The side door of an uncrewed aircraft is checked at 75 degrees by a 3 mm cord, and this part ties the cord to the door. It sits on the inside of the door's 2.8 mm ASA skin, which is gently curved both ways and supplied as a surface; the skin must not be pierced. The cord passes through along the height of the door and is knotted behind. When wind throws the door open, the cord jerks with about 100 N, at a slant to the skin. Outdoor use, -5 to 35 °C; ten a year.

With no hole allowed in the skin, the eye has to be bonded, so the foot is made large: a 50 mm round pad, about 4 mm thick. Its 1960 mm² bring the 100 N down to 0.05 MPa of direct pull, and the slant adds at most 100 N x 11 mm / 12.3 cm³ = 0.09 MPa at the pad's edge.

The underside is cut to the supplied door surface with 0.1 mm left for adhesive. A flat pad would touch at its rim only. That double curve, at ten a year, decides for laser-sintered PA12: it costs nothing extra to print and needs no tool.

The eye is an upright tongue 18 mm wide and 8 mm thick with a rounded top. Its hole is 3.5 mm across, to let the 3 mm cord through and stop the knot: a plain knot in such cord, some 8 mm thick, can be jerked through a hole of 7 mm. The hole's centre stands 11 mm off the bond face, which leaves room for the knot above the pad and keeps the lever on the bond short. About 7 mm of nylon surrounds the hole.

CAD program (build123d, mm):

```python
"""Cord eye.

The origin lies on the outer face of the door's skin, 2.9 mm outside the bond face; z runs into the aircraft, y up the door.
The pod is the aircraft's body, of which the door is a part.
"""

import math
from functools import cache
from build123d import *

Y = Vector(0, 1, 0)
Z = Vector(0, 0, 1)
BOND = 0.1  # glue line
POD = [(-1895, 785, 800, 825, 230, 300, 230),
       (-1895, 675, 780, 955, 465, 615, 455),
       (-1800, 540, 790, 1135, 585, 755, 590),
       (-1615, 485, 900, 1410, 600, 830, 595),
       (-1370, 480, 970, 1650, 620, 825, 575),
       (-1190, 478, 1065, 1890, 612, 820, 580),
       (-1050, 490, 1085, 1925, 610, 820, 585),
       (-750, 525, 1115, 1925, 590, 810, 580),
       (-300, 590, 1160, 1922, 560, 783, 555),
       (300, 695, 1240, 1917, 505, 730, 510),
       (900, 820, 1345, 1910, 420, 630, 450),
       (1400, 1010, 1445, 1850, 330, 475, 345),
       (1700, 1330, 1540, 1720, 240, 320, 240),
       (1700, 1520, 1540, 1560, 105, 140, 105)]
QUARTER = [(0, 0, 1), (0.45, 0, 1), (0.83, 0, 0.985), (1, 0, 0.885), (1, 0.53, 0.655), (1, 0.92, 0.32)]
ROUND = 4 * len(QUARTER)
OUTER = (0, 2.8)
CORD_Y, CORD_Z, CORD_D, CORD_PAD, CORD_EYE = -300, 1690, 3, 50, 14  # the door's check cord


def rod(at, along, d, length):
    return Solid.make_cylinder(d / 2, length, Plane(at, z_dir=along))


def disc(d, z0, z1, x=0, y=0):
    return rod((x, y, z0), Z, d, z1 - z0)


def facing(at, way, x_dir=None):
    return Plane(at, x_dir, way).location if x_dir else Plane(at, z_dir=way).location


def blend(rows, u):
    weights = ((1 - u) ** 3, 3 * u**3 - 6 * u * u + 4, -3 * u**3 + 3 * u * u + 3 * u + 1, u**3)
    return [sum(w * v for w, v in zip(weights, column)) / 6 for column in zip(*rows)]


@cache
def pod_section(t):
    rows = [[2 * a - b for a, b in zip(POD[0], POD[1])], *POD, [2 * a - b for a, b in zip(POD[-1], POD[-2])]]
    k = max(0, min(int(t), len(rows) - 4))
    y, belly, waist, roof, low, wide, high = blend(rows[k:k + 4], t - k)
    lower, upper = ([(half * a + (wide - half) * b, waist + (z - waist) * c) for a, b, c in QUARTER] for half, z in ((low, belly), (high, roof)))
    side = [*lower, (wide, waist), *upper[::-1]]
    return [(x, y, z) for x, z in side] + [(-x, y, z) for x, z in side[-2:0:-1]]


def pod_lines(u, t):
    """The skin at u round the section (0 the keel line, then up the port side) and t rows from the nose."""
    k = math.floor(u)
    return Vector(*blend([pod_section(t)[(k + i) % ROUND] for i in (-1, 0, 1, 2)], u - k))


@cache
def pod_point(u, t, h=0.001):
    """A point of the skin and its inward normal."""
    return pod_lines(u, t), (pod_lines(u + h, t) - pod_lines(u - h, t)).cross(pod_lines(u, t + h) - pod_lines(u, t - h)).normalized()


def pod_find(first, second, u, t, h=0.001):
    """(u, t) where the skin meets two planes, each (normal, distance), near the given place."""
    for _ in range(25):
        p = pod_lines(u, t)
        du, dt = (pod_lines(u + h, t) - p) / h, (pod_lines(u, t + h) - p) / h
        (a, b, e), (c, d, f) = ((n.dot(du), n.dot(dt), far - n.dot(p)) for n, far in (first, second))
        if abs(e) + abs(f) < 1e-6:
            break
        step = ((e * d - b * f) / (a * d - b * c), (a * f - e * c) / (a * d - b * c))
        u, t = (v + s / max(1, 2 * math.hypot(*step)) for v, s in zip((u, t), step))
    return u, t


def spot(first, second, u=6, t=8, side=1):
    p, n = pod_point(*pod_find(first, second, u, t))
    return Vector(side * p.X, p.Y, p.Z), Vector(side * n.X, n.Y, n.Z)


@cache
def pod(depth):
    """The pod as a solid, `depth` under its lines: one patch between each two rows and stringers."""
    def knot(u, t, h=0.02):
        at = lambda i, j: (q := pod_point(u + i * h, t + j * h))[0] + q[1] * depth
        du, dt = (at(1, 0) - at(-1, 0)) / (6 * h), (at(0, 1) - at(0, -1)) / (6 * h)
        twist = (at(1, 1) - at(1, -1) - at(-1, 1) + at(-1, -1)) / (36 * h * h)
        net = {(i, j): at(0, 0) + du * i + dt * j + twist * (i * j) for i in (-1, 0, 1) for j in (-1, 0, 1)}
        if t in ends:
            net |= {(i, 0): Vector(net[i, 0].X, ends[t], net[i, 0].Z) for i in (-1, 0, 1)}
        return net

    ends = {0: POD[0][0] + depth, len(POD) - 1: POD[-1][0] - depth}
    knots = {(u, t): knot(u, t) for u in range(ROUND) for t in range(len(POD))}
    poles = ((0, 0), (0, 1), (1, -1), (1, 0))
    faces = [Face.make_bezier_surface([[knots[(u + a) % ROUND, t + b][i, j] for b, j in poles] for a, i in poles]) for u in range(ROUND) for t in range(len(POD) - 1)]
    faces += [Face(Wire([Edge.make_bezier(*[knots[(u + a) % ROUND, t][i, 0] for a, i in poles]) for u in range(ROUND)])) for t in ends]
    return Solid(Shell(faces))


CORD_SPOT = spot((Y, CORD_Y), (Z, CORD_Z))
CORD_SEAT = facing(*CORD_SPOT, Z.cross(CORD_SPOT[1]))

with BuildPart() as eye:
    add(disc(CORD_PAD, 0, CORD_EYE / 2))
    with BuildSketch(Plane.XZ):
        with Locations((0, CORD_EYE / 2)):
            SlotCenterToCenter(CORD_EYE, 18, rotation=90)
        with Locations((0, CORD_EYE)):
            Circle((CORD_D + 0.5) / 2, mode=Mode.SUBTRACT)  # passes the cord, stops its knot
    extrude(amount=4, both=True)
    add(pod(OUTER[1] + BOND).moved(CORD_SEAT.inverse()), mode=Mode.INTERSECT)

result = eye.part
```
